- A screw actuator that lifts a robot's leg hangs on this pin and tilts about it by some 13°.
- Datum: the crossing of the pin's axis with the actuator's.
- Actuator barrel: 17 mm outside, 9 mm bore, with a 10 mm cross hole through both walls. The pin must stay fast in it.
- A tube of 5.5 mm diameter spins along the actuator's axis and has to pass the pin.
- At each side a bronze bush with a 6 mm bore runs from 11.3 to 15.9 mm; its flange faces the barrel.
- Load: up to 700 N along the actuator.
- Six a year, dry indoor use.

The spinning tube goes straight through the pin's middle, where bending is greatest, so that section decides everything. A 10 mm body with a 6.2 mm cross hole leaves 0.35 mm round the tube and a second moment of about 68 mm⁴. The barrel's walls push at 6.5 mm and the bushes carry at 13.6 mm. At 700 N the moment is 350 × 7.1 = 2.5 N m, or about 144 MPa before the hole's notch effect. Mild steel would be marginal; quenched and tempered 42CrMo4 has room.

The body is 10.03 mm, a press fit in the barrel. An 11 mm collar on one side stops it at the right depth. Both shoulders end at 11.2 mm, 0.1 mm from the flanges. The journals are 5.94 mm and reach 16.2 mm.

The hole must line up with the barrel's bore after pressing, when the aluminium barrel grips the pin too hard for a screwdriver: it takes over 10 N m to turn. So the pin is lined up before it is pressed. A 1 mm slot across each end lies parallel to the hole and shows how it lies; the tube still clears with the pin 4° out.

The model, in build123d:

```python
"""Trunnion pin. Goes right through the barrel; the ball screw passes through its middle."""

from build123d import *

PRESS = 0.03
RUN, PLAY, EDGE = 0.06, 0.1, 0.3  # running clearance, of which a bush takes up 0.02 to 0.04 as it is pressed in; end play; lead-in
DRIVER_SLOT = 1
FRAME_GAP = 25
HIP_D = 6
FLANGE_T = 1.2
BARREL_D = 17
TRUNNION_D, TRUNNION_HEAD, TRUNNION_HOLE, TRUNNION_END = 10, 11, 6.2, 16.2
UP = (Align.CENTER, Align.CENTER, Align.MIN)


def barrel_of(d, z0, z1, mode=Mode.ADD):
    with Locations((0, 0, min(z0, z1))):
        Cylinder(d / 2, abs(z1 - z0), align=UP, mode=mode)


def bore(d, z0, z1):
    barrel_of(d, z0, z1, Mode.SUBTRACT)


def rims(part, *where):
    """The circular edges about the axis, each given as (diameter, z)."""
    return [e for e in part.edges().filter_by(GeomType.CIRCLE) for d, z in where if abs(e.radius - d / 2) < 1e-4 and (e.arc_center - Vector(0, 0, z)).length < 1e-4]


def cross_hole(d, z, angle=0, start=-50, end=50):
    with Locations(Rot(0, 0, angle) * Pos(0, 0, z) * Rot(0, 90, 0)):
        bore(d, start, end)


def driver_slot(z, angle=0):
    with Locations(Pos(0, 0, z) * Rot(0, 0, angle)):
        Box(20, DRIVER_SLOT, 2 * DRIVER_SLOT, mode=Mode.SUBTRACT)


collar = FRAME_GAP / 2 - FLANGE_T - PLAY
with BuildPart() as part:
    barrel_of(HIP_D - RUN, -TRUNNION_END, TRUNNION_END)
    barrel_of(TRUNNION_D + PRESS, -collar, collar)
    barrel_of(TRUNNION_HEAD, BARREL_D / 2, collar)
    chamfer(rims(part, (TRUNNION_D + PRESS, -collar), (HIP_D - RUN, -TRUNNION_END), (HIP_D - RUN, TRUNNION_END)), EDGE)
    cross_hole(TRUNNION_HOLE, 0, 90)
    for z in (-TRUNNION_END, TRUNNION_END):
        driver_slot(z, 90)

result = part.part
```
